- Seals the joint between a servo motor's encoder base and its cover against oil mist and splash, up to 85 °C.
- Both faces share one outline: a disc 108 mm across with a tower 52 mm wide, reaching 76.5 mm above the centre. Blends of 6 mm radius join the two.
- The cover's wall is about 3 mm thick along the tower's sides and 4.5 mm at its top; its round opening is 85 mm.
- A round boss on the base, 84.7 mm across, stands up through the joint.
- Four M4 screws at 50 mm radius, at 45, 135, 240 and 300° from the right. Their holes are open to the outside under the heads.
- Screwed down, the faces stand 0.4 mm apart.
- Needed: 3,000 a year, plus spares for service.

The screw holes are open to the weather, so the sealing line has to pass inside them. That decides the shape: instead of round holes, the gasket has four slots, 4.5 mm wide, open to its outer edge. Inside them an unbroken band almost 5 mm wide remains. No screw head needs a seal of its own.

Nitrile stands oil and 85 °C, and flat sheet 0.5 mm thick is squeezed by a fifth in the 0.4 mm gap. A cord in a groove would not fit the tower's sides, where there is only a 3 mm wall.

The round opening is 85.6 mm, so the gasket drops over the base's boss and is centred by it while the cover goes on. Along the tower the band is 3 mm wide at the sides and 4.3 mm at the top. The outline is cut 0.1 to 0.2 mm inside the castings, but a line of rubber can still show: the squeeze widens the tower's 3 mm sides by almost 0.4 mm each way and the disc's band, 11 mm wide between the screws, by up to 1.4 mm, and the gasket has 0.45 mm of play round the boss. The seal does not suffer, as more than 2 mm of the band stays gripped. It is cut on a steel-rule die.

The part in build123d (millimetres):

```python
"""Cover gasket."""

from math import cos, radians, sin
from build123d import *

CLEARANCE = {3: 3.4, 4: 4.5, 5: 5.5, 6: 6.6}
BASE_D = 108
TOWER_BLEND = 6
COVER_WALL = 3
CUP_R = 45.6
TOWER_W = 52
TOWER_TOP = 76.5
TOWER_ROOF = 4.5
COVER_SCREW_R, COVER_SCREW_ANGLES = 50, (45, 135, 240, 300)
THIN_GASKET = 0.5


def polar(radius, angle):
    return radius * cos(radians(angle)), radius * sin(radians(angle))


def keyhole(radius, width, top, corner, z, blend=TOWER_BLEND):
    """The outline of the encoder housing: a circle with the tower on it."""
    with BuildSketch(Plane.XY.offset(z)) as sketch:
        Circle(radius)
        Rectangle(width, top, align=(Align.CENTER, Align.MIN))
        fillet(sketch.vertices().filter_by(lambda v: radius / 2 < v.Y < radius), blend)
        fillet(sketch.vertices().group_by(Axis.Y)[-1], corner)
    return sketch.sketch


with BuildPart() as gasket:
    extrude(keyhole(BASE_D / 2 - 0.2, TOWER_W - 0.2, TOWER_TOP - 0.2, 2, 0), THIN_GASKET)
    extrude(keyhole(CUP_R - COVER_WALL + 0.2, TOWER_W - 2 * COVER_WALL - 0.3, TOWER_TOP - TOWER_ROOF, 2, 0, 2), THIN_GASKET, mode=Mode.SUBTRACT)
    with BuildSketch():
        for angle in COVER_SCREW_ANGLES:
            with Locations(polar(COVER_SCREW_R + 3, angle)):
                SlotCenterToCenter(6, CLEARANCE[4], rotation=angle)
    extrude(amount=THIN_GASKET, mode=Mode.SUBTRACT)

result = gasket.part
```
